Design an aeroplane's right wing half, without its aileron and fittings. The aeroplane weighs up to 3 kg, cruises at 14 m/s and lands on grass; 4,000 are built a year.

Datum: leading edge at the centre plane, on the flat saddle. X outboard, Y aft, Z up.
- A 3 mm root rib, 235 mm long and 28 high, covers the root.
- Carbon spar, 10 mm across, from X 0 to 623 at Y 74, Z 7.
- Locating rod, 5 mm, to X 60 at Y 160, Z 8.
- Two carbon strips, 360 × 6 × 1 mm, are available as stiffeners.
- Aileron: X 535 to 779, 48 mm chord, hinged at Y 187.
- Servo, 29 × 14 × 28 mm, lying flat, arm at X 582, Y 132. Its lead runs to the root.
- A motor nacelle stands close behind the root.
- A 2 mm sheet may close the underside.
- Lift: 57 N net in a pull-up. Half-span up to 1,050 mm; about 0.19 m² of area.
- The aeroplane should tend to level itself.

The saddle is flat, so I choose a flat-bottomed section, 28 mm thick at the root. The chord goes from 235 to 205 mm at X 783. Beyond that the tip curves up by 64 mm, which gives the levelling effect and keeps the long panel straight for its spar.

I mould it in dense bead foam, parted along the leading and trailing edges. Solid, this half would hold about 3.5 litres, about 0.5 kg at 150 kg/m³. I core it from below to a 4 mm roof with 4 mm ribs, no more than 94 mm apart, and leave a rebate for the closing sheet. A 6 mm web stands over the spar to tie it to the roof.

Grooves for spar, rod and lead all open downward, so they draw with the cores. Foam is left round the servo and behind the rod's end. One stiffener slit opens in the top and one below, reaching past the spar's end. The top one is 6.1 to 6.2 mm deep, so its 6 mm strip lies just below the upper surface; in a slit of 5.5 mm it would stand about 0.5 mm proud. Foam is left under this slit down to Z 14, at least 3 mm thick. A small fairing on the root leads the air to the nacelle.

The part in CadQuery (millimetres):

```python
"""Right wing. It is drawn with X outboard and mirrored at the end, so that the finished part lies toward -X."""

import math
import cadquery as cq

DRAFT, SHUT_OFF = 2, 3
LEAN = math.tan(math.radians(DRAFT))
GLUE = 0.1  # bond line
PLY = 3
EDGE = 3  # trailing edges
RAMP = 0.2
HINGE_GAP = 1
END_GAP = 2
CHORD = 235
WING_PANEL = ((PLY, 0, CHORD, 0, 28, 70), (783, 30, CHORD, 0, 24, 62))
WING_TIP = ((795, 31, CHORD, 1, 24, 61), (820, 45, 229, 13, 22, 55), (870, 75, 216, 38, 17, 42), (905, 96, 207, 56, 13, 33), (912, 104, 203, 61, 10, 26), (914, 118, 194, 64, 5, 10))
AILERON_CHORD = 48
AILERON_SPAN = (535, 779)
AILERON_HORN_X = 585
FAIRING_R, FAIRING_HIGH, FAIRING_LENGTH = 28, 16, 69  # on the wing's root, ahead of the nacelle
SPAR_D = 10
SPAR_LENGTH = PLY + 620
END_PLAY = 0.25
ROOF = 4
SKIN = 2
RIB = 4
WEB = 6
LEDGE = 3
FLAT_FROM = 0.08
WING_RIBS = (26, 58, 150, 242, 334, 426, 520, 608, 694, 778)
SKIN_REAR = 208
SKIN_AT_HINGE = 182
SKIN_PLAY = 0.5
SKIN_CORNER = 1
SPAR_Y, SPAR_Z = 74, SKIN + SPAR_D / 2
LEAD_Y, LEAD_WIDTH, LEAD_DEPTH = 87, 7, 13
PEG_ROD_D, PEG_ROD_LENGTH, PEG_ROD_Y, PEG_ROD_Z = 5, 120, 160, 8
PEG_ROD_STOP = 14  # a block behind the second rib keeps the loose rod out of the cells
STRIP_HIGH, STRIP_THICK, STRIP_LENGTH = 6, 1, 360
TOP_STRIP_X, TOP_STRIP_Y, TOP_STRIP_Z, TOP_STRIP_SLOPE = 480, 116, 20.7, 0.15  # just below the upper surface
LOW_STRIP_X, LOW_STRIP_Y = 580, 156
SERVO_LENGTH, SERVO_WIDTH, SERVO_HIGH, SERVO_LUG, SERVO_NECK = 28.8, 13.8, 28, 5.5, 5
LINK = 55
JOG = 2.8
UNDER = cq.Plane.named("XY", (0, 0, -1))
ABOVE = cq.Plane.named("YX", (0, 0, 30))


def rect(u0, u1, v0, v1, more=0):
    return [(u0 - more, v0 - more), (u1 + more, v0 - more), (u1 + more, v1 + more), (u0 - more, v1 + more)]


def pocket(plane, outline, depth, radius=0, draft=DRAFT):
    """An outline raised from a plane, narrowing by its draft."""
    if not radius:
        return cq.Workplane(plane).polyline(outline).close().extrude(depth, taper=draft)
    wire = cq.Wire.makePolygon([cq.Vector(*point) for point in outline], close=True)
    sketch = cq.Sketch().face(wire).vertices().fillet(radius).reset()
    return cq.Workplane(plane).placeSketch(sketch).extrude(depth, taper=draft)


def groove(x0, x1, y, z, d):
    """A round-topped groove along X that opens downward, for a rod centred at y, z."""
    r = d / 2 + GLUE
    foot = r + (z + 1) * LEAN
    return (
        cq.Workplane("YZ", origin=(x0, 0, 0))
        .moveTo(y + r, z)
        .threePointArc((y, z + r), (y - r, z))
        .lineTo(y - foot, -1)
        .lineTo(y + foot, -1)
        .close()
        .extrude(x1 - x0)
    )


def fair(rows, steps=3):
    """Stations on the cubic spline that a table of lines steers, from its first row to its last."""
    past = lambda a, b: [2 * u - v for u, v in zip(a, b)]
    rows = [past(rows[0], rows[1]), *rows, past(rows[-1], rows[-2])]
    spots = [(k, i / steps) for k in range(len(rows) - 3) for i in range(steps)] + [(len(rows) - 4, 1)]
    blend = lambda t, a, b, c, d: (a * (1 - t) ** 3 + b * (3 * t**3 - 6 * t * t + 4) + c * (-3 * t**3 + 3 * t * t + 3 * t + 1) + d * t**3) / 6
    return [[blend(t, *column) for column in zip(*rows[k : k + 4])] for k, t in spots]


def batten(points):
    """The cubic spline that a row of six points steers."""
    a, b, c, d, e, f = points
    knots = [a, b / 4 + c * (7 / 12) + d / 6, c / 6 + d * (7 / 12) + e / 4, f]
    return cq.Edge.makeSpline(knots, tangents=[(b - a) * 3, (f - e) * 3], parameters=[0, 1, 2, 3], scale=False)


def lines(*points):
    return [cq.Edge.makeLine(a, b) for a, b in zip(points, points[1:])]


HINGE_Y = CHORD - AILERON_CHORD
SERVO_FRONT, SERVO_FOOT = SERVO_WIDTH / 2 - SERVO_LENGTH, -SERVO_NECK - SERVO_HIGH


def servo_outline(x, y):
    """The pocket round a servo that lies flat with its arm at x, y."""
    lug, top, foot = x - SERVO_NECK - 8, x - SERVO_NECK - 4, x + SERVO_FOOT - 0.7
    front, rear = y + SERVO_FRONT - 0.7, y + SERVO_WIDTH / 2 + 0.7
    return [(foot, front), (lug, front), (lug, front - SERVO_LUG), (top, front - SERVO_LUG), (top, front), (x + 4, front), (x + 4, rear + SERVO_LUG), (lug, rear + SERVO_LUG), (lug, rear), (foot, rear)]


def aerofoil(x, nose, tail, rise, thick, ramp):
    """A flat-bottomed section like Clark Y, which ends in a straight ramp."""
    chord, lip, knee = tail - nose, 0.3 * thick, tail - ramp
    run = knee - nose
    at = lambda y, z: cq.Vector(x, y, rise + z)
    upper = [at(nose, lip), at(nose + 0.3, 0.58 * thick), at(nose + 0.17 * run, 0.97 * thick), at(nose + 0.5 * run, 1.07 * thick), at(knee - 0.15 * run, EDGE + RAMP * (ramp + 0.15 * run)), at(knee, EDGE + RAMP * ramp)]
    lower = [at(nose + FLAT_FROM * chord, 0), at(nose + 0.04 * chord, 0), at(nose + 0.2, 0.35 * lip), at(nose, lip)]
    return cq.Wire.assembleEdges([batten(upper), *lines(upper[-1], at(tail, EDGE), at(tail, 0), lower[0]), cq.Edge.makeBezier(lower)])


def loft(stations, ruled=False):
    return cq.Workplane(obj=cq.Solid.makeLoft([aerofoil(*station) for station in stations], ruled))


def skin_front(x):
    """Where the underside becomes flat."""
    inner, outer = WING_PANEL
    nose, tail = (a + (b - a) * (x - inner[0]) / (outer[0] - inner[0]) for a, b in zip(inner[1:3], outer[1:3]))
    return nose + FLAT_FROM * (tail - nose) + 1


def skin_outline(ribs, rears, more=0):
    half = RIB / 2 + more
    root, tip = ribs[0] - half, ribs[-1] + half
    front = [(x, skin_front(x) - more) for x in (root, tip)]
    rear = [(root, rears[0] + more)]
    for x, inner, outer in zip(ribs[1:], rears, rears[1:]):
        if inner != outer:
            rear += [(x + math.copysign(half, inner - outer), y + more) for y in (inner, outer)]
    return [*front, (tip, rears[-1] + more), *reversed(rear)]


def cells(ribs, rears, roof, web_to=0):
    """The pockets between the ribs, under a roof of even thickness; a web stands over the spar."""
    rooms = cq.Workplane()
    for inner, outer, rear in zip(ribs, ribs[1:], rears):
        x0, x1 = inner + RIB / 2, outer - RIB / 2
        webbed = x1 < web_to
        back = SPAR_Y - WEB / 2 if webbed else rear - LEDGE
        rooms = rooms.union(pocket(UNDER, [(x0, skin_front(x0) + LEDGE), (x1, skin_front(x1) + LEDGE), (x1, back), (x0, back)], 30, 4))
        if webbed:
            rooms = rooms.union(pocket(UNDER, rect(x0, x1, SPAR_Y + WEB / 2, rear - LEDGE), 30, 4))
    return rooms.intersect(loft(WING_PANEL, ruled=True).translate((0, 0, -roof)))


def servo_window(horn_x, more=0):
    """The skin leaves the servo and the bend of its lead open."""
    return rect(horn_x - 50, horn_x + 5, LEAD_Y - 6, HINGE_Y - LINK + 17, more)


def strip_slit():
    """The slit for a stiffener, open downward."""
    plane = cq.Plane.named("XY", (0, 0, -STRIP_HIGH / 2 - 1))
    return pocket(plane, rect(-STRIP_LENGTH / 2, STRIP_LENGTH / 2, -STRIP_THICK / 2, STRIP_THICK / 2, 0.3), STRIP_HIGH + 1)


# A straight-tapered panel with its faired tip
skin = loft(WING_PANEL, ruled=True).union(loft(fair([WING_PANEL[-1], *WING_TIP])))

# The fairing on its root, with a leaning rear face
end = CHORD - 0.5
rear_at = lambda z: end - GLUE - (z - EDGE) * LEAN
fairing = (
    cq.Workplane("XZ", origin=(0, end, 0))
    .center(0, FAIRING_HIGH - FAIRING_R)
    .circle(FAIRING_R)
    .extrude(FAIRING_LENGTH)
    .intersect(
        cq.Workplane("YZ", origin=(PLY, 0, 0))
        .polyline([(0, EDGE - 1), (rear_at(EDGE - 1), EDGE - 1), (rear_at(FAIRING_R), FAIRING_R), (0, FAIRING_R)])
        .close()
        .extrude(FAIRING_R - PLY)
    )
)

# The cells under the wing, less the lands round the servo, the rod's stop and the top strip
rears = [SKIN_AT_HINGE if x1 > AILERON_SPAN[0] and x0 < AILERON_SPAN[1] else SKIN_REAR for x0, x1 in zip(WING_RIBS, WING_RIBS[1:])]
stop = rect(PEG_ROD_Y - PEG_ROD_STOP / 2, PEG_ROD_Y + PEG_ROD_STOP / 2, WING_RIBS[1], WING_RIBS[1] + PEG_ROD_STOP)
rooms = (
    cells(WING_RIBS, rears, ROOF, SPAR_LENGTH)
    .cut(pocket(ABOVE, [(y, x) for x, y in reversed(servo_window(AILERON_HORN_X, 6))], 33))
    .cut(pocket(ABOVE, stop, 33))
    .cut(pocket(ABOVE, rect(TOP_STRIP_Y, TOP_STRIP_Y, TOP_STRIP_X - STRIP_LENGTH / 2, TOP_STRIP_X + STRIP_LENGTH / 2, 4.2), 16))
)

# The skin's rebate
rebate = (
    cq.Workplane("XY", origin=(0, 0, -2))
    .polyline(skin_outline(WING_RIBS, rears, SKIN_PLAY))
    .close()
    .polyline(servo_window(AILERON_HORN_X, -SKIN_PLAY))
    .close()
    .extrude(SKIN + 2)
    .edges("|Z")
    .fillet(SKIN_CORNER)
)

# The way of the servo's lead
arm_x = AILERON_HORN_X - JOG
lead_x, lead_half = arm_x + SERVO_FOOT + 4, LEAD_WIDTH / 2
way = [
    (0, LEAD_Y - lead_half),
    (lead_x + lead_half, LEAD_Y - lead_half),
    (lead_x + lead_half, HINGE_Y - LINK),
    (lead_x - lead_half, HINGE_Y - LINK),
    (lead_x - lead_half, LEAD_Y + lead_half + 6),
    (lead_x - lead_half - 6, LEAD_Y + lead_half),
    (0, LEAD_Y + lead_half),
]

low_strip = strip_slit().translate((LOW_STRIP_X, LOW_STRIP_Y, SKIN + STRIP_HIGH / 2))
top_strip = (
    strip_slit()
    .rotate((0, 0, 0), (1, 0, 0), 180)
    .rotate((0, 0, 0), (0, 1, 0), TOP_STRIP_SLOPE)
    .translate((TOP_STRIP_X, TOP_STRIP_Y, TOP_STRIP_Z))
)

half = (
    skin.union(fairing)
    # the aileron's cut-out
    .cut(pocket(UNDER, rect(AILERON_SPAN[0] - END_GAP, AILERON_SPAN[1] + END_GAP, HINGE_Y - HINGE_GAP, CHORD + 5), 18, draft=SHUT_OFF))
    # lead and servo
    .cut(pocket(UNDER, way, LEAD_DEPTH + 1))
    .cut(pocket(UNDER, servo_outline(arm_x, HINGE_Y - LINK), SERVO_WIDTH + 1 + GLUE))
    .cut(rebate)
    .cut(rooms)
    # spar and rod
    .cut(groove(0, SPAR_LENGTH + 1, SPAR_Y, SPAR_Z, SPAR_D))
    .cut(groove(0, PEG_ROD_LENGTH / 2 + END_PLAY, PEG_ROD_Y, PEG_ROD_Z, PEG_ROD_D))
    # stiffeners
    .cut(low_strip)
    .cut(top_strip)
)

result = half.mirror("YZ")
```
